- Hangs a wheel gearbox from the sprung carrier above it, in a robot that carries 200 kg.
- Datum: the gearbox's output axis; x along the robot, y up.
- Gearbox: 76 mm round face with a 50 mm spigot, 8 long, and four M6 threads on a 64 mm circle, the first 20 degrees above +x.
- Carrier: a face parallel to the gearbox's and 10 mm further outboard, from y = 81 to 109. It has M6 threads at x = ±32, y = 88 and 102, and 5 mm dowels at x = ±14, y = 95.
- Wheel load: 360 N upward, 30 mm outboard of the middle of that gap, and 216 N sideways at the floor, 75 mm below the axis.
- 600 a year; indoor use.

Two parallel faces 10 mm apart ask for a flat plate that fills the gap, with the gearbox on one side and the carrier on the other. The outline is laser-cut from 10 mm 6061. The 50 mm pilot is left with stock and bored in one set-up with the holes, so the axle sits true to the dowels.

A radius of 44 mm leaves 6 mm round the gearbox, and the plate keeps that 88 mm width up to y = 109. The gearbox's face backs the bored part; above it, the plate bends most at the carrier's lower edge: 216 N x 156 mm + 360 N x 30 mm = 44.5 N m, on 88 x 10² / 6 = 1,467 mm³, which is 30 MPa.

The dowel holes are 5.03 mm, a sliding fit, so the unit comes off for service.

CAD program (build123d, mm):

```python
"""Hanger. Lies flat, the gearbox's axis at the origin, x along the robot and y up."""

from build123d import *

WHEEL_D = 150
WHEEL_Z = WHEEL_D / 2
GEAR_SPIGOT_D = 50
GEAR_PCD = 64
SLOPE = 25
BRIDGE_Z = 156
BRIDGE_TOP = 184
HANGER_T, HANGER_R, HANGER_SCREW, HANGER_DOWEL_Y = 10, 44, (32, 7), 14
DOWEL_HOLE = 5.03
HANGER_SCREW_Z = (BRIDGE_Z + BRIDGE_TOP) / 2
CLEAR = {3: 3.4, 4: 4.5, 5: 5.5, 6: 6.6, 8: 9}
UP = (0, 0, 1)
RIGHT = (1, 0, 0)
FRONT = (0, 1, 0)
SIDES = (-1, 1)
UNDER = (Align.CENTER, Align.CENTER, Align.MAX)


def at(x=0, y=0, z=0, way=UP, across=None):
    """A place whose z axis points along way."""
    return Location(Plane((x, y, z), x_dir=across or (FRONT if abs(way[0]) > 0.9 else RIGHT), z_dir=way))


def four(x, y, z=0, way=UP):
    return [at(i * x, j * y, z, way) for j in SIDES for i in SIDES]


def ring(diameter, count, z=0, start=0, way=UP):
    return [Rot(0, 0, start + 360 * k / count) * at(diameter / 2, 0, z, way) for k in range(count)]


def within(frames, places):
    return [frame * place for frame in frames for place in places]


def raised(places, height):
    return within(places, [Pos(0, 0, height)])


def bores(places, d, depth, mode=Mode.SUBTRACT):
    with Locations(*places):
        Cylinder(d / 2, depth, align=UNDER, mode=mode)


def clear_holes(places, size, depth):
    bores(places, CLEAR[size], depth)


GEAR_SCREWS = ring(GEAR_PCD, 4, 0, 45)

with BuildPart() as hanger:
    with BuildSketch() as outline:
        Circle(HANGER_R)
        with Locations((0, (BRIDGE_TOP - WHEEL_Z) / 2)):
            Rectangle(2 * HANGER_R, BRIDGE_TOP - WHEEL_Z)
        fillet(outline.vertices().group_by(Axis.Y)[-1], 5)
    extrude(amount=HANGER_T)
    bores([at(0, 0, HANGER_T)], GEAR_SPIGOT_D, HANGER_T)
    clear_holes(within([Rot(0, 0, -SLOPE)], raised(GEAR_SCREWS, HANGER_T)), 6, HANGER_T)
    clear_holes(within([at(0, HANGER_SCREW_Z - WHEEL_Z, HANGER_T)], four(*HANGER_SCREW)), 6, HANGER_T)
    bores([at(j * HANGER_DOWEL_Y, HANGER_SCREW_Z - WHEEL_Z, HANGER_T) for j in SIDES], DOWEL_HOLE, HANGER_T)

result = hanger.part
```
